Inside the turret of a laboratory arm, a 100 W motor drives the shoulder by belt. Design the part that holds it and leads its heat into the steel turntable.

Datum: turntable top and swivel axis; x forward, y to the drive side, z up.

- Turntable: M5 screws from below at x ±64, y 14; 4 mm dowels, 4 mm proud, at x ±64, y 22.5.
- Motor: 40 mm square, shaft along +y at x −24.8, z 61.6. Its 4 mm plate, 46 × 66 mm, starts at y 25, slides ±2 mm along the belt and takes two M4 screws 27 mm either side of the shaft.
- Belt: leans 15° forward from vertical, runs from y 32, pulls 72 N at peak.
- Keep clear: a drive 110 mm across and 31 mm high on the axis, and a 15 mm cable bundle rising from it.
- Turret wall: radius 79 mm up to z 74; the flat back, at x −77, reaches z 105.
- Also carry an M4 cable clip and an M4 earth stud.

400 a year.

The motor has to stand above a round drive, so the bracket is an arch. Its legs start 58 mm from the axis, 3 mm outside the drive, and its underside is 33 mm up, 2 mm above it.

I mill it from 6061 plate, which conducts heat well and suits 400 a year without tooling. It is 21 mm thick, from y 9 to y 30: clear of the cable bundle on one side and 2 mm short of the belt on the other.

A gate 43 mm wide, leaning 15° with the belt, lets the 40 mm motor through. A recess 5 mm deep guides the plate, so the motor can only move along the belt. An M3 jack screw in the bar above pushes the plate away from the shoulder and sets the tension before the plate is clamped.

The feet have M5 threads 13 mm deep. One dowel hole is round and the other is a slot 1 mm longer than wide, so the two pins don't fight over their spacing.

CAD program (CadQuery, mm):

```python
"""Motor bracket. Stands doweled on the turntable, holds the J2 motor across the turret and leads its heat away.

Here z = 0 lies 136 mm below the turntable's top; x and y are as in the brief. J1 is the swivel and J2 the shoulder.
"""

import math
import cadquery as cq

PITCH = {2.5: 0.45, 3: 0.5, 4: 0.7, 5: 0.8, 6: 1, 8: 1.25, 12: 1.5, 25: 1.5}
PIN_SLOT = 1  # a dowel that clocks a part stands in a slot this much longer than wide, which points at the pilot or the first dowel


def from_below(points):
    return [(x, -y) for x, y in points]


def facing(origin, normal, x_dir=(1, 0, 0)):
    return cq.Location(cq.Plane(origin, x_dir, normal))


def top(z):
    return cq.Location((0, 0, z))


def bottom(z):
    return facing((0, 0, z), (0, 0, -1))


def near(y):
    return facing((0, -y, 0), (0, -1, 0))


def far(y):
    return facing((0, y, 0), (0, 1, 0), (-1, 0, 0))


def front(x):
    return facing((x, 0, 0), (1, 0, 0), (0, 1, 0))


CENTRE = [(0, 0)]
SHOULDER_Z = 290

# The J2 reducer. Its flange stands on z = 0 and its output face lies at z = -reach.
REDUCER_REACH, REDUCER_OUT_SCREW = 26, 5

# The J2 servo motor. Its mounting face lies on z = 0 and its shaft points up.
SERVO_SIDE, SERVO_SCREW, SERVO_PLATE_T, SERVO_PLATE_L, SERVO_SLOT_Y = 40, 4, 4, 46, 27

# The J2 belt runs at the reducer's output end.
J2_WHEEL, J2_PINION, J2_BELT = 52, 23, 306
J2_WALL = 7  # of the link that the output is screwed to
BELT_PITCH = 3
RIM_T = 1
TEETH_W = 8
WHEEL_L = RIM_T + TEETH_W
PINION_GAP = 1
SLOT_TRAVEL = 4


def span(wheel, pinion, belt):
    """The centre distance that a belt of this pitch length gives."""
    straight = belt - (wheel + pinion) * BELT_PITCH / 2
    step = (wheel - pinion) * BELT_PITCH / math.pi
    return round((straight + math.sqrt(straight**2 - 2 * step**2)) / 4, 1)


def wheel_level():
    """Where the reducer's pulley starts, along the reducer's axis."""
    return -(REDUCER_REACH + J2_WALL + REDUCER_OUT_SCREW + 1)


def motor_level():
    """Where the motor's mounting face lies, along the reducer's axis."""
    return wheel_level() - (WHEEL_L + RIM_T) - PINION_GAP - SERVO_PLATE_T


def motor_frame(angle):
    """The motor's place in the reducer's frame; its X axis points along the belt."""
    turn = cq.Location((0, 0, 0), (0, 0, 1), angle + 180)
    return turn * cq.Location((-span(J2_WHEEL, J2_PINION, J2_BELT), 0, motor_level()))


REGISTER_H = 3
SKIRT_Z = 133
TABLE_TOP = SKIRT_Z + REGISTER_H
BRACKET_Y, BRACKET_LEGS, BRACKET_ARCH, BRACKET_KNEE, BRACKET_BAR = (9, 30), (58, 70), 169, 190, 33
BRACKET_POINTS, BRACKET_PINS = ([(s * sum(BRACKET_LEGS) / 2, y) for s in (-1, 1)] for y in (14, 22.5))
J2_SEAT = 79
J2_HUB = far(J2_SEAT)
J2_BELT_TILT = 15
J2_MOTOR = top(SHOULDER_Z) * J2_HUB * motor_frame(J2_BELT_TILT - 90)

# Like holes start in the XY plane of a frame and run down its Z axis: frame, points, diameter, depth.
BRACKET_THREADS = (J2_MOTOR, [(0, -SERVO_SLOT_Y), (0, SERVO_SLOT_Y)], 4, 10)
BRACKET_FEET = (bottom(TABLE_TOP), from_below(BRACKET_POINTS), 5, 13)
BRACKET_DOWEL = (bottom(TABLE_TOP), from_below(BRACKET_PINS[:1]), 4, 5)
BRACKET_SLOT = (bottom(TABLE_TOP), from_below(BRACKET_PINS[1:]), 4, 5)
TURRET_CLIP = (facing((34, BRACKET_Y[0], 203), (0, -1, 0), (-1, 0, 0)), CENTRE, 4, 8)
TURRET_STUD = (near(-BRACKET_Y[0]) * cq.Location((52, 182, 0)), CENTRE, 4, 8)
JACK = (J2_MOTOR * front(BRACKET_BAR), [(0, SERVO_PLATE_T / 2)], 3, BRACKET_BAR - (SERVO_PLATE_L + SLOT_TRAVEL) / 2 + 1.5)


def drill(frame, points, d, depth):
    return cq.Workplane(cq.Plane(frame)).pushPoints(points).circle(d / 2).extrude(-depth)


def tap(frame, points, d, depth):
    """Blind threads, over a deeper tap drill."""
    core = drill(frame, points, d - PITCH[d], depth + 3 * PITCH[d])
    return drill(frame, points, d, depth).union(core)


def dowel(frame, points, d, depth):
    """Holes reamed blind, over a deeper drill."""
    core = drill(frame, points, round(d - 0.2, 1), depth + 1)
    return drill(frame, points, d, depth).union(core)


def pin_slot(frame, points, d, depth):
    """A dowel's slot, along its frame's X axis, in place of each hole."""
    return cq.Workplane(cq.Plane(frame)).pushPoints(points).slot2D(d + PIN_SLOT, d).extrude(-depth)


def bracket_outline():
    """The bracket from the near side: an arch over the J1 reducer, with a leaning gate for the J2 motor."""
    (inner, outer), half, roof = BRACKET_LEGS, SERVO_SIDE / 2 + 1.5, (SERVO_SIDE + SLOT_TRAVEL) / 2 + 1
    lean = math.tan(math.radians(J2_BELT_TILT))

    def place(u, v):
        x, _, z = (J2_MOTOR * cq.Location((u, v, 0))).toTuple()[0]
        return x, z

    bar = [place(BRACKET_BAR, v) for v in (41, -12)]
    gate = [place(roof, v) for v in (-half, half)]
    return [
        (inner, TABLE_TOP),
        (outer, TABLE_TOP),
        (outer, BRACKET_KNEE),
        *bar,
        (-outer, bar[1][1]),
        (-outer, TABLE_TOP),
        (-inner, TABLE_TOP),
        (-inner, gate[0][1] - (gate[0][0] + inner) / lean),
        *gate,
        (gate[1][0] - (gate[1][1] - BRACKET_ARCH) * lean, BRACKET_ARCH),
        (inner, BRACKET_ARCH),
    ]


def plate_recess():
    """Guides the J2 motor's plate along the belt."""
    reach = (SERVO_PLATE_L + SLOT_TRAVEL) / 2 + 0.5
    plate_half = SERVO_SLOT_Y + 1.5 * SERVO_SCREW
    return (
        cq.Workplane(cq.Plane(J2_MOTOR))
        .rect(2 * reach, 2 * (plate_half + 0.3))
        .extrude(BRACKET_Y[1])
        .edges("|Y")
        .fillet(5)
    )


bracket = (
    cq.Workplane("XZ", origin=(0, BRACKET_Y[0], 0))
    .polyline(bracket_outline())
    .close()
    .extrude(BRACKET_Y[0] - BRACKET_Y[1])
    .edges("|Y")
    .filter(lambda e: e.Center().z > TABLE_TOP + 1)
    .fillet(5)
    .cut(plate_recess())
    .cut(tap(*BRACKET_FEET))
    .cut(dowel(*BRACKET_DOWEL))
    .cut(tap(*BRACKET_THREADS))
    .cut(tap(*TURRET_CLIP))
    .cut(tap(*TURRET_STUD))
    .cut(drill(*JACK))
    .cut(pin_slot(*BRACKET_SLOT))
)

result = bracket
```
